- Supports the middle of a tall backplane, so that it does not bow when cards are plugged in or drawn out.
- Datum: centre of the backplane's front face, against which the rail lies.
- M2.5 screws come through the backplane in two rows, 5.425 mm above and below the datum, at 68.58 and 195.58 mm to each side.
- The cage's side plates are 428 mm apart. One M4 screw through each holds the rail's end, at mid-height, 7 mm in front of the backplane.
- Room: the cards' rear edges come to 12.7 mm from the backplane, and the connectors behind them to 22.9 mm above and below the datum.
- Load: up to 150 N on a card (estimate), either way. About half reaches this rail, 75 N at mid-span.
- Moving air, up to 15 K above a room of 22 °C.
- 40 a year.

Depth is the scarce dimension, with 12.7 mm between backplane and cards. The rail is 11 mm deep, which leaves 1.7 mm. At 75 N on a 428 mm span it bends by 75 × 428³ / (48 × 69,000 × 22 × 11³ / 12) = 0.7 mm, so it stays clear of the cards when one is drawn out.

Its height of 22 mm covers both screw rows with 4.3 mm of metal outside the threads, and keeps about 12 mm from the connectors.

The section is a plain rectangle with a port for the M4 end screws. It is extruded in 6063-T6, sawn to length and tapped. The end threads are 12 mm deep.

Eight M2.5 threads, 7 mm deep, take the backplane. They pass above and below the port with about 2.5 mm between, and their drill stops short of the far face. The stress at these holes is at most 8,000 N mm / (13.7 × 11² / 6) = 29 MPa.

The model, in CadQuery:

```python
"""Centre rail. Backs the middle of the tall backplane, clear of the cards."""

import cadquery as cq

CORE = {2: 1.6, 2.5: 2.05, 3: 2.5, 4: 3.3, 5: 4.2, 6: 5, 8: 6.8, 10: 8.5, 12: 10.2, 16: 14}  # tapping drills
PITCH = {2: 0.4, 2.5: 0.45, 3: 0.5, 4: 0.7, 5: 0.8, 6: 1, 8: 1.25, 10: 1.5, 12: 1.75, 16: 2}
U = 44.45
HP = 5.08
CAGE_HP = 84
CAGE_X = CAGE_HP * HP / 2
CAGE_W = 428
ROW = 122.5 / 2  # screw rows of a 3 U tier
CENTRE_D = 11
CENTRE_H = 22
CENTRE_PORT_Y = 7
RAIL_TAP = 12
PITCH_TAP = 7
PITCH_HOLES = [(k + 0.5) * HP - CAGE_X for k in range(CAGE_HP)]
BACKPLANE_SCREWS = [PITCH_HOLES[k] for k in (3, 28, 55, 80)]


def span(size, middle=0):
    return middle - size / 2, middle + size / 2


def drill(d, depth, points):
    """Drills that enter the y = 0 face at (x, z) points and run along +y."""
    return cq.Workplane("XZ").pushPoints(points).circle(d / 2).extrude(-depth)


def tap_blind(body, d, depth, points):
    """A thread, with its tapping drill three pitches deeper."""
    return body.cut(drill(d, depth, points)).cut(drill(CORE[d], depth + 3 * PITCH[d], points))


rail = cq.Workplane("XY").box(CAGE_W, CENTRE_D, CENTRE_H, centered=(True, False, True))
rail = rail.cut(
    cq.Workplane("YZ").center(CENTRE_PORT_Y, 0).circle(CORE[4] / 2).extrude(CAGE_W / 2, both=True)
)
for end in (-1, 1):
    rail = rail.cut(
        cq.Workplane("YZ", origin=(end * CAGE_W / 2, CENTRE_PORT_Y, 0))
        .circle(4 / 2)
        .extrude(-end * RAIL_TAP)
    )
rail = tap_blind(rail, 2.5, PITCH_TAP, [(x, z) for x in BACKPLANE_SCREWS for z in span(3 * U - 2 * ROW)])

result = rail
```
